When the lift of a wafer machine is down, its right comb waits beside a cable chain and a roller that shed particles. A guard must stand between them. x counts right from the machine's middle, y forward from the rear bulkhead, z up from the deck (mm).

- Parked comb: outer side at x 60, y 70.5 to 240.5, top at z 12. It rises straight up, and its carrier plate, which reaches x 61, follows it to z 10.
- Deck: opening's edge at x 63, front edge at y 244; M3 threads at x 70.5, y 44, 124 and 204.
- The sliding stage's underside is at z 16 and may sag 0.4.
- A stop block under the stage sweeps x 65 to 75 over the whole length, down to z 3.5.
- Chain and roller lie beyond x 75.
- Isopropanol wiping; no other load.
- One a machine, 60 a year.

The gaps here are small, so thin sheet is the natural answer: 1 mm 5052, cut by laser, folded and anodised black.

The wall is 14.5 mm high. It stands 2.5 mm above the comb's top and 1.5 mm below the stage, or 1.1 mm when the stage sags. At x 62.5 to 63.5 it clears the rising comb by 2.5 mm, and the carrier plate and the stop block by 1.5 mm each.

The foot turns outward, away from the comb, and is 12.5 mm wide. The stop block passes right over it. With low button-head screws the foot is 2.65 mm high in all, which leaves 0.85 mm, or 0.45 mm when the stage sags.

At the front a 20 mm return folds the other way, across the comb's end and 3.5 mm before it. The foot ends 18 mm short of the return, at a 2 mm relief slot, so that its bend does not tear the wall.

The part in OpenSCAD (millimetres):

```openscad
// Right comb guard. The origin lies on the deck at the machine's x 62.5 and y 244;
// x runs to the right, y to the rear (against the machine's y) and z up.

$fn = 96;

CLEAR_3 = 3.4;
GUARD_T = 1;
GUARD_H = 14.5;
GUARD_L = 224;
GUARD_FOOT = 12.5;
GUARD_FOOT_Y = 18;
GUARD_RETURN = 20;
GUARD_SCREWS = [for (y = [40, 120, 200]) [8, y]];

t = GUARD_T;
eps = 0.01;

// A rectangle with its corner at the origin rounded.
module corner(a, b, r) {
    hull() {
        translate([r, r]) circle(r);
        translate([r, 0]) square([a - r, b]);
        translate([0, r]) square([a, b - r]);
    }
}

// Bent sheet, with legs a along x and b along y.
module bend(a, b) {
    difference() {
        corner(a, b, 2 * t);
        translate([t, t]) corner(a, b, t);
    }
}

// the wall, with its return across the comb's end
module wall() {
    difference() {
        linear_extrude(GUARD_H)
            translate([t, -t])
                mirror([1, 0])
                    bend(GUARD_RETURN + t, GUARD_FOOT_Y + t + eps);

        // the bend's relief
        translate([-eps, 0, 0])
            rotate([90, 0, 90])
                linear_extrude(t + 2 * eps) {
                    translate([GUARD_FOOT_Y - t, 3 * t]) circle(t);
                    translate([GUARD_FOOT_Y - 2 * t, -eps])
                        square([2 * t + 2 * eps, 3 * t + eps]);
                }
    }
}

// and with its foot
module foot() {
    difference() {
        translate([0, GUARD_L, 0])
            rotate([90, 0, 0])
                linear_extrude(GUARD_L - GUARD_FOOT_Y)
                    bend(GUARD_FOOT, GUARD_H);

        for (p = GUARD_SCREWS)
            translate([p[0], p[1], -eps])
                cylinder(d = CLEAR_3, h = t + 2 * eps);
    }
}

union() {
    wall();
    foot();
}
```
